Carrier for a gimbal's yaw motor and controller, hung on rubber balls. Origin on the yaw axis, x right, y rear, seen from above.

- Balls: 8 mm necks grooved for a 1.5 mm panel, 12 mm lips, on a 65 mm square.
- Motor, below: 35 mm across, 12 mm pilot boss, four M2 threads 3.5 deep on a 27 mm circle, the first at 15° from x.
- Controller, above: four M3 screws on a 45 mm square, on 4 mm spacers.
- A 3 mm pin turns with the gimbal at radius 20.5, pointing up, straight behind the axis when the camera looks ahead. It must be stopped at ±100° with up to 0.08 N·m.
- Three leads, 1.7 mm each, run to the rear and need a 2.5 mm cable tie 40 mm behind the axis.

About 0.25 kg hangs from the motor. 100 a year.

Everything here lies in one plane, so it is a laser-cut plate of 5052 aluminium, 1.52 mm to suit the balls' grooves. It is tumbled to spare the rubber and anodised black.

The yaw stop costs no extra part: the pin runs in an arc slot 4 mm wide, and the slot's ends are the stops. Its end centres lie at ±98.6°, because the pin's 0.5 mm of play adds 1.4° before it touches. At the stop the pin presses with 0.08 / 0.0205 = 3.9 N. The slot leaves the motor's seat joined to the plate along some 54 mm in front, ample for 0.25 kg.

The boss sits in a 12.2 mm hole. M2 x 5 screws through this sheet just fill the motor's threads. The controller's M3 holes are tapped.

The middle is 56 mm square with 15 mm ears for the balls. A tongue, 9 mm wide, runs back to 45 mm, with notches that keep the tie in place round a 6 mm neck.

The model, in CadQuery:

```python
"""Damped plate."""

import math
import cadquery as cq

CLEAR = {2: 2.6, 3: 3.4, 5: 5.5}  # clearance holes
ALU = 1.52  # aluminium gauge
BOLT_SQUARE = 45
DECK, EAR_D, EAR_NECK, EAR_BLEND = 56, 15, 12, 2
TONGUE, TONGUE_NECK, TONGUE_TIE_Y = (9, 17), (6, 3), 40  # on the damped plate's rear edge, for the tie of the moving leads
DAMPER_SQUARE = 65
DAMPER_NECK = 8
YAW_MOTOR_BOLTS, YAW_MOTOR_BOSS = 27, 12
YAW_LEAD = -30
PIN_D = 3
YAW_STOP = 100
YAW_PIN_R = 20.5
YAW_SLOT = 4


def square(pitch):
    return [(sx * pitch / 2, sy * pitch / 2) for sx in (-1, 1) for sy in (-1, 1)]


def bolt_circle(d, angle=0):
    """Four holes, on the diagonals of axes that are turned by angle."""
    c, s = math.cos(math.radians(angle)), math.sin(math.radians(angle))
    return [(x * c - y * s, x * s + y * c) for x, y in square(d / math.sqrt(2))]


def polar(r, angle):
    return r * math.cos(math.radians(angle)), r * math.sin(math.radians(angle))


def at_deck_side(edge):
    c = edge.Center()
    return abs(max(abs(c.x), abs(c.y)) - DECK / 2) < 0.01


def at_ear_neck(edge):
    x, y = abs(edge.Center().x), abs(edge.Center().y)
    on_ear = abs(math.dist((x, y), (DAMPER_SQUARE / 2, DAMPER_SQUARE / 2)) - EAR_D / 2) < 0.01
    return on_ear and abs(abs(x - y) - EAR_NECK / math.sqrt(2)) < 0.01


def damper_deck():
    deck = cq.Workplane("XY").rect(DECK, DECK).extrude(ALU)
    for angle in (45, -45):
        deck = deck.union(cq.Workplane("XY").slot2D(DAMPER_SQUARE * math.sqrt(2) + EAR_NECK, EAR_NECK, angle).extrude(ALU))
    deck = deck.union(cq.Workplane("XY").pushPoints(square(DAMPER_SQUARE)).circle(EAR_D / 2).extrude(ALU))
    deck = deck.edges("|Z").filter(at_deck_side).fillet(2 * EAR_BLEND)
    deck = deck.edges("|Z").filter(at_ear_neck).fillet(EAR_BLEND)
    return deck.cut(cq.Workplane("XY").pushPoints(square(DAMPER_SQUARE)).circle(DAMPER_NECK / 2).extrude(ALU))


def yaw_slot():
    half = YAW_STOP - math.degrees((YAW_SLOT - PIN_D) / 2 / YAW_PIN_R)
    start, end = 90 - half, 90 + half  # its ends are the yaw stops
    inner, outer = YAW_PIN_R - YAW_SLOT / 2, YAW_PIN_R + YAW_SLOT / 2
    return (
        cq.Workplane("XY")
        .moveTo(*polar(outer, start))
        .threePointArc((0, outer), polar(outer, end))
        .tangentArcPoint(polar(inner, end), relative=False)
        .threePointArc((0, inner), polar(inner, start))
        .tangentArcPoint(polar(outer, start), relative=False)
        .close()
        .extrude(ALU)
    )


(wide, long), (neck, notch) = TONGUE, TONGUE_NECK

low = damper_deck().union(
    cq.Workplane("XY").box(wide, DECK / 2 + long, ALU, centered=(True, False, False))
)
low = low.edges("|Z").filter(lambda e: abs(abs(e.Center().x) - wide / 2) < 0.01).fillet(EAR_BLEND)

for side in (-1, 1):
    low = low.cut(
        cq.Workplane("XY")
        .box(notch, notch, ALU, centered=(True, True, False))
        .edges("|Z")
        .fillet(0.2)
        .translate((side * (neck + notch) / 2, TONGUE_TIE_Y, 0))
    )

low = low.cut(cq.Workplane("XY").circle(YAW_MOTOR_BOSS / 2 + 0.1).extrude(ALU))
low = low.cut(
    cq.Workplane("XY").pushPoints(bolt_circle(YAW_MOTOR_BOLTS, YAW_LEAD)).circle(CLEAR[2] / 2).extrude(ALU)
)
low = low.cut(yaw_slot())

# M3, for the controller's nylon screws
low = low.cut(cq.Workplane("XY").pushPoints(square(BOLT_SQUARE)).circle(3 / 2).extrude(ALU))

result = low
```
